Four posts carry the battery's tray above the robot's bottom plate. Battery, tray and strap weigh about 11 kg, and the hardest stop is about 2 m/s².

Take the plate's top as datum. The tray's underside is 164 mm above it. From below, an M6 × 20 screw comes through the 6 mm plate at each post's axis. From above, an M6 stud fixed in the tray reaches 14 mm down. The tray and its four posts go in as one group, and the posts must be held from turning while the screws are tightened.

A moving plate passes round two of the posts. At its ends of travel it leaves 15 mm either side of the post's axis across the robot and 13 mm fore and aft.

It is dry indoors. We need 400 a year.

The load is small: 11 kg × 2 m/s² is 22 N, or under 6 N sideways on each post. Holding and threading the ends matter more than strength.

I saw the post from 19 mm hexagon bar in 6061-T6 and face it to 164 mm. The flats take a spanner while the screw is driven from below. Across its corners the bar is 22 mm, so it fits the moving plate's opening either way round.

Both ends are tapped M6, 16 mm deep in a 19 mm drilled hole. The screw and the stud each reach in 14 mm, so neither bottoms before the joint is tight. Around the thread 6.5 mm of metal is left at the flats.

The corners are chamfered at both ends down to an 18 mm round face. The two ends are alike, so the post can't be fitted upside down.

The model, in build123d:

```python
"""Battery post."""

from functools import cache
from build123d import *

PLATE_Z = 30
PLATE_T = 6
POST_AF = 19
POST_FACE_D = 18
BATTERY_TRAY_Z = 200
TAP_DRILL = {3: 2.5, 4: 3.3, 5: 4.2, 6: 5, 8: 6.8}
BLIND = {5: (12, 15), 6: (16, 19), 8: (20, 24)}
PLATE_TOP = PLATE_Z + PLATE_T
BATTERY_POST_L = BATTERY_TRAY_Z - PLATE_TOP
DOWN = (Align.CENTER, Align.CENTER, Align.MAX)
FLIP = Rot(180, 0, 0)


def lift(z):
    return Pos(0, 0, z)


def tapped_hole(d):
    """A blind tapped hole below z = 0, with the tap drill's run-on."""
    thread, drilled = BLIND[d]
    with BuildPart() as hole:
        Cylinder(d / 2, thread, align=DOWN)
        Cylinder(TAP_DRILL[d] / 2, drilled, align=DOWN)
    return hole.part


def hexagon_post(length):
    with BuildPart() as post:
        with BuildSketch():
            RegularPolygon(POST_AF / 2, 6, major_radius=False)
        extrude(amount=length)
        with BuildSketch(Plane.XZ):  # the corners are chamfered at both ends
            Polygon((0, 0), (POST_FACE_D / 2, 0), (POST_FACE_D / 2 + 3, 3), (POST_FACE_D / 2 + 3, length - 3), (POST_FACE_D / 2, length), (0, length), align=None)
        revolve(axis=Axis.Z, mode=Mode.INTERSECT)
    return post.part


@cache
def make_battery_post():
    with BuildPart() as post:
        add(hexagon_post(BATTERY_POST_L))
        with Locations(FLIP, lift(BATTERY_POST_L)):
            add(tapped_hole(6), mode=Mode.SUBTRACT)
    return post.part


result = make_battery_post()
```
